- Covers and guides the tip of a sliding catch pin on a boat's deck. The pin holds a spring-loaded hopper shut.
- Datum: on the flat deck, midway between two 3.4 mm screw holes at y ±6, which are driven from below; x forward, z up. The deck is 2.4 mm thick and the screws are 2.9 × 9.5 mm.
- The pin is 3 mm across and lies along x at z 7.4. Its tip stands at x −27.6 and draws forward by 5 mm. A second guide holds it at x 52.
- The hopper lifts the tip with 4.4 N, just behind this part.
- The hopper's striker swings past: keep ahead of x −23.
- On the deck a locating ring, 26 mm across and 1.2 mm high, is centred on the datum. A bar 7.4 mm wide and 1.4 mm thick stands at x −18.
- The hull under the deck stays dry: the part is set on a bed of sealant, which shuts the screw holes against spray that comes in along the pin.
- Sun and spray. 4,000 a year.

The pin needs support close to where the hopper lifts it. The second guide is 80 mm from the tip, and a pin held only there would swing in its clearance. So the dome grows a nose that ends at x −22.7, just short of the striker's path. Its end wall, a little over 2 mm thick, guides the pin in a 3.2 mm hole. It carries about 5 N.

In front the pin passes through a 5 mm hole without touching, because a third guide would bind if the three weren't in line.

The dome is moulded in ASA with a 1.6 mm wall, 30 mm across and 14.3 mm high. Both pin holes are drilled in a jig after moulding. That saves a slide in the tool and sets the guide true to the base.

Two screw bosses stand at y ±6, one each side of the pin, with blind pilots so that no screw shows. The inside of the rim fits over the deck's ring, and the nose over its bar, which keeps the guide in line.

CAD program (CadQuery, mm):

```python
"""Catch dome."""

import math
import cadquery as cq

DRAFT = 1
BORE_DRAFT = 0.6
SCREW_L = 9.5
PILOT_D = 2.3
BOSS_D = 6.4
WELL_END_X = 133
SHELF_Z = 140
PIN_HOLE_D = 3.2
CATCH_Z = 147.4
DOME_X = 156
DOME_D = 30
DOME_H = 14.3
DOME_WALL = 1.6
DOME_SCREW_Y = 6
DOME_WAY_D = 5


def lean(rise, angle):
    return rise * math.tan(math.radians(angle))


def both(*points):
    """The points, each with its twin on the other side of the centre line."""
    return [(p[0], side * p[1], *p[2:]) for p in points for side in (1, -1)]


def boss(d, root, tip, draft=DRAFT):
    """A round boss or cored hole: d across at its tip, wider by its draft toward its root."""
    height = abs(root - tip)
    return cq.Solid.makeCone(
        d / 2,
        d / 2 + lean(height, draft),
        height,
        cq.Vector(0, 0, tip),
        cq.Vector(0, 0, math.copysign(1, root - tip)),
    )


def pilot(mouth, floor, d=PILOT_D):
    """A cored hole for a thread-forming screw: d across where the screw bites, narrowing toward its floor."""
    return boss(d + 0.1 - 2 * lean(abs(mouth - floor), BORE_DRAFT), mouth, floor, BORE_DRAFT)


def arch(x, r, z, foot, flare=8, slope=0):
    """A round-topped section across X, its legs splayed by flare down to the height foot."""
    c, s = math.cos(math.radians(flare)), math.sin(math.radians(flare))
    toe = r * c + lean(z + r * s - foot, flare)
    plane = cq.Plane(origin=(x, 0, z), xDir=(0, 1, 0), normal=(1, 0, lean(1, slope)))
    return (
        cq.Workplane(plane)
        .moveTo(r * c, r * s)
        .threePointArc((0, r), (-r * c, r * s))
        .lineTo(-toe, foot - z)
        .lineTo(toe, foot - z)
        .close()
        .val()
    )


DOME_NOSE_X = WELL_END_X + 0.3 - DOME_X


def dome_body(wall):
    rx, rz = DOME_D / 2 - wall, DOME_H + 1.5 - wall
    start = math.asin((1.5 - 1.2) / rz)
    body = (
        cq.Workplane("XZ")
        .moveTo(rx * math.cos(start), -1.2)
        .ellipseArc(rx, rz, math.degrees(start), 90)
        .lineTo(0, -1.2)
        .close()
        .revolve(360, (0, 0), (0, 1))
    )
    rise = CATCH_Z - SHELF_Z
    nose = cq.Solid.makeLoft(
        [
            arch(DOME_NOSE_X + 0.25 + 1.4 * wall, 4.4 - wall, rise - 1, -0.8, slope=-2),
            arch(-5, 7 - wall, rise - 1.8, -0.8),
        ],
        True,
    )
    return body.union(cq.Workplane(obj=nose))


def make_catch_dome():
    """Its nose guides the catch pin's tip and takes the hopper spring's push; in front the pin passes free."""
    screws = cq.Workplane("XY").pushPoints(both((0, DOME_SCREW_Y)))
    screw_boss = boss(BOSS_D - 0.8, DOME_H, -2)
    screw_pilot = pilot(-1, SCREW_L + 1)
    room = dome_body(DOME_WALL).cut(screws.eachpoint(lambda loc: screw_boss.moved(loc)))

    pin_hole = (
        cq.Workplane("YZ", origin=(0, 0, CATCH_Z - SHELF_Z))
        .circle(PIN_HOLE_D / 2)
        .extrude(DOME_D, both=True)
    )
    pin_way = (
        cq.Workplane("YZ", origin=(DOME_D / 4, 0, CATCH_Z - SHELF_Z))
        .circle(DOME_WAY_D / 2)
        .extrude(DOME_D / 2)
    )
    return (
        dome_body(0)
        .intersect(cq.Workplane("XY").box(2 * DOME_D, 2 * DOME_D, DOME_D, centered=(True, True, False)))
        .cut(room)
        .cut(screws.eachpoint(lambda loc: screw_pilot.moved(loc)))
        .cut(pin_hole)
        .cut(pin_way)
    )


result = make_catch_dome()
```
